The foremost shaft of a boat's conveyor can be set lower to suit the water. This part carries the shaft's port bearing block at any setting. The datum is the shaft's axis at the highest setting; positions are forward, then up.

- The block spans -37 to +48 mm, is 22.6 mm thick and 134 mm high, with its underside at -86 mm. It moves down by up to 40 mm. Two upright slots for M5 bolts run through it and start at (-24, -69) and (28, -69).
- The 14 mm shaft leaves the block inboard, and goes in from above.
- The frame's rail ends 41 mm aft of the axis. Its slot for M5 nuts is at -6 mm. A 1.5 mm sheet below it also ends there, with an M5 hole at (-54, -75). A tongue of this sheet lies between the rail and this part, with M5 holes at (-82, -6) and (-56, -6).
- Chains pull this end aft with up to 100 N.
- Wet, oily, sunny. Yearly need: 5.

Since the block travels 40 mm, the pocket is open at top, bottom and front. What remains is two 6 mm cheeks joined by a solid web behind the block.

The open front is useful: two M5 bolts through both cheeks and the block's slots draw the cheeks, 23 mm apart, onto the 22.6 mm block. Friction then holds any height. In the inner cheek a 16 mm wide slot, open at the top, lets the shaft in and down.

The rail ends behind the shaft, so every fixing sits in the web: two bolts into the rail at -82 and -56 mm, and a third 69 mm lower through the sheet. At the lowest setting 100 N act 34 mm below the rail's slot. These 3.4 N m become about 50 N over the 69 mm.

It is PETG, printed upright, as five a year justify no mould.

The model, in CadQuery:

```python
"""Port nose holder. Open at the front: two bolts draw its cheeks onto the block.

x runs forward from the shaft's axis, y up from the boat's keel, z inboard from the outer face. At its highest setting the axis lies at y = 184.
"""

import cadquery as cq

CLEAR = {3: 3.4, 4: 4.5, 5: 5.5}  # clearance holes for M3, M4, M5
MOUTH = 1
DECK_Z = 145
HATCH_T = 3
BEAM_Z = DECK_Z + HATCH_T
BAR = 20
RAIL_Z = BEAM_Z + BAR  # underside of the rails
RAIL_MID, RAIL_TOP = RAIL_Z + BAR / 2, RAIL_Z + BAR
NOSE = (1006, 184)
CHEEK = 6
POCKET = 23
PLAY = 0.3
HOLDER_T = 2 * CHEEK + POCKET
BOLT_SEAT, BOLT_BORE, SHAFT_WAY = 5.5, 10, 16
HOLDER_BRIM = RAIL_TOP - 1
NOSE_HOLDER = ((-93, 98), (49, 98), (49, 212), (-40, 212), (-70, HOLDER_BRIM), (-93, HOLDER_BRIM))
NOSE_BLOCK = (-37, 48, 98, 232)
NOSE_BOLTS = (-82, -56)
NOSE_CLAMPS = ((-24, 115), (28, 115))
NOSE_DROP = 40
NOSE_EYE, NOSE_SKIRT_BOLT, NOSE_DRAIN, NOSE_HOLE = 22, (-54, 109), (-83, 110), (-33, 201)
NOSE_BAND, NOSE_BAND_DEPTH, NOSE_BOSS = (-41, 41, 172, 196), 1, 32


def brick(x0, x1, y0, y1, z0, z1):
    """A block by its faces."""
    return cq.Workplane("XY", origin=(x0, y0, z0)).box(x1 - x0, y1 - y0, z1 - z0, centered=False)


def boss(d, z0, z1, at=((0, 0),)):
    """Upright cylinders between two heights."""
    return cq.Workplane("XY", origin=(0, 0, z0)).pushPoints(at).circle(d / 2).extrude(z1 - z0)


def flared_mouth(middle, width, height):
    """The lead-in of a square pocket that opens upward along y; its width lies along x."""
    return (
        cq.Workplane("XZ", origin=middle)
        .rect(width + 2 * MOUTH, height + 2 * MOUTH)
        .extrude(MOUTH, taper=45)
    )


def holder(corners, block, bolts, floor, roof):
    """Two cheeks about a pocket for the bearing block, counterbored for the rail bolts. The block enters at the top."""
    top = max(y for _, y in corners)
    seats = [(x, RAIL_MID) for x in bolts]
    return (
        cq.Workplane("XY")
        .polyline(corners)
        .close()
        .extrude(HOLDER_T)
        .cut(brick(block[0] - PLAY, block[1] + PLAY + 1, floor, roof, CHEEK, CHEEK + POCKET))
        .cut(flared_mouth(((block[0] + block[1]) / 2, top, HOLDER_T / 2), block[1] - block[0] + 2 * PLAY, POCKET))
        .cut(boss(CLEAR[5], 0, HOLDER_T, seats))
        .cut(boss(BOLT_BORE, 0, HOLDER_T - BOLT_SEAT, seats))
    )


def shaft_way(z, travel):
    """The slot in the inner cheek by which a shaft comes in."""
    return (
        cq.Workplane("XY", origin=(0, z + travel / 2, HOLDER_T - CHEEK))
        .slot2D(travel + SHAFT_WAY, SHAFT_WAY, 90)
        .extrude(CHEEK)
    )


x0, x1, y0, y1 = NOSE_BAND
band_sketch = cq.Sketch().rect(x1 - x0, y1 - y0).circle(NOSE_BOSS / 2, mode="s")
band = (
    cq.Workplane("XY", origin=((x0 + x1) / 2, (y0 + y1) / 2, 0))
    .placeSketch(band_sketch)
    .extrude(NOSE_BAND_DEPTH, taper=45)
)

result = (
    holder(NOSE_HOLDER, NOSE_BLOCK, NOSE_BOLTS, 0, NOSE_BLOCK[3])
    .cut(shaft_way(NOSE[1] - NOSE_DROP, 2 * NOSE_DROP))
    .cut(band)
    .cut(boss(NOSE_EYE, 0, CHEEK, [(0, NOSE[1])]))
    .cut(boss(CLEAR[5], 0, CHEEK, [NOSE_HOLE]))
    .cut(boss(CLEAR[5], 0, HOLDER_T, [*NOSE_CLAMPS, NOSE_SKIRT_BOLT, NOSE_DRAIN]))
)
```
